Three rocker switches for lamp, stirrer and heat face the attendant of a popcorn machine, on a removable panel that closes the open side of a sheet-steel switch box. Inside, the box is 157 mm wide and 210 high. M4 screws enter through the box's walls, all 10 mm in from its open edge: two from below, 55 mm to each side of the middle, and one from above, in the middle. Each switch snaps into a cut-out 22 mm wide and 28.5 high, has a bezel of 25 × 31, and reaches 26 mm in with its tabs. Wires enter through the box's top and, 47 mm below it, through one side. Greasy hands use the switches all day. Make 1,200 a year.

The panel should come off with its switches still wired, and no screw heads should sit on the greasy face. So I fold flanges inward and let the box's screws enter those.

It is 1 mm 304 stainless, laser cut and folded. The face is 156 mm wide, which leaves 0.5 mm a side, and 209.5 mm high, which leaves 0.5 mm above the top tab. At the full 210 mm between the box's inner faces it would have no play in height, and folds that come out a few tenths too long would jam the panel in the box. The top screw draws the tab up to the box. The side and bottom flanges are 18 mm deep and stiffen the face against the push on the switches. At the top a 60 mm wide tab is enough for the single screw. Clinch nuts in the bottom flange and the tab take the M4 screws, as nobody can hold a loose nut inside a closed box.

The cut-outs stand 42 mm apart, so 17 mm is left between bezels for a finger. They sit 152 mm below the box's top, well under both wire entries.

CAD program (CadQuery, mm):

```python
"""Switch panel."""

import cadquery as cq

T_FRAME = 1
CLINCH4 = 5.4
CEILING_Z = 697
COVER_PLAY = 0.5
BOX_X = -333
LEG_X = -174
HOUSING_D = 140
BOX_Z = 485
BOX_W = LEG_X - BOX_X
BOX_H = CEILING_Z - BOX_Z
BOX_SCREW_PITCH = (110, 110)
SWITCH_PITCH, SWITCH_Z, SWITCH_CUT, PANEL_SCREW_Y = 42, 545, (22, 28.5), 60
FLANGE = 18
SIDES = (-1, 1)


def u_section(width, height, t, length, z):
    """A sheet bent to a U that has these outside sizes, centred on z."""
    x = width / 2
    return (
        cq.Workplane("XY", origin=(0, 0, z))
        .moveTo(-x, -height)
        .lineTo(-x, -2 * t)
        .tangentArcPoint((-x + 2 * t, 0), relative=False)
        .lineTo(x - 2 * t, 0)
        .tangentArcPoint((x, -2 * t), relative=False)
        .lineTo(x, -height)
        .lineTo(x - t, -height)
        .lineTo(x - t, -2 * t)
        .tangentArcPoint((x - 2 * t, -t), relative=False)
        .lineTo(-x + 2 * t, -t)
        .tangentArcPoint((-x + t, -2 * t), relative=False)
        .lineTo(-x + t, -height)
        .close()
        .extrude(length / 2, both=True)
    )


def tab(width, height, t, start, end):
    """A strip that runs along the panel from start and bends back at end."""
    s = t if end > start else -t
    return (
        cq.Workplane("YZ")
        .moveTo(0, start)
        .lineTo(0, end - 2 * s)
        .tangentArcPoint((-2 * t, end), relative=False)
        .lineTo(-height, end)
        .lineTo(-height, end - s)
        .lineTo(-2 * t, end - s)
        .tangentArcPoint((-t, end - 2 * s), relative=False)
        .lineTo(-t, start)
        .close()
        .extrude(width / 2, both=True)
    )


# the play in height is all at the top
t, w, h = T_FRAME, BOX_W - 2 * (T_FRAME + COVER_PLAY), BOX_H - 2 * T_FRAME - COVER_PLAY
y, mid = PANEL_SCREW_Y - HOUSING_D / 2, t + h / 2 - BOX_H

panel = u_section(w, FLANGE, t, h - 4 * t, mid)
panel = panel.union(tab(w - 4 * t, FLANGE, t, mid + h / 2 - 2 * t, mid - h / 2))
panel = panel.union(tab(60, FLANGE, t, -20, -t - COVER_PLAY))  # the top tab is screwed from above, and drawn up

switches = (
    cq.Workplane("XZ", origin=(0, 0, SWITCH_Z - CEILING_Z))
    .rarray(SWITCH_PITCH, 1, 3, 1)
    .rect(*SWITCH_CUT)
    .extrude(2, both=True)
)
bottom_holes = (
    cq.Workplane("XY", origin=(0, y, -BOX_H))
    .pushPoints([(s * BOX_SCREW_PITCH[0] / 2, 0) for s in SIDES])
    .circle(CLINCH4 / 2)
    .extrude(3)
)
top_hole = cq.Workplane("XY", origin=(0, y, 0)).circle(CLINCH4 / 2).extrude(-3)

result = panel.cut(switches).cut(bottom_holes).cut(top_hole)
```
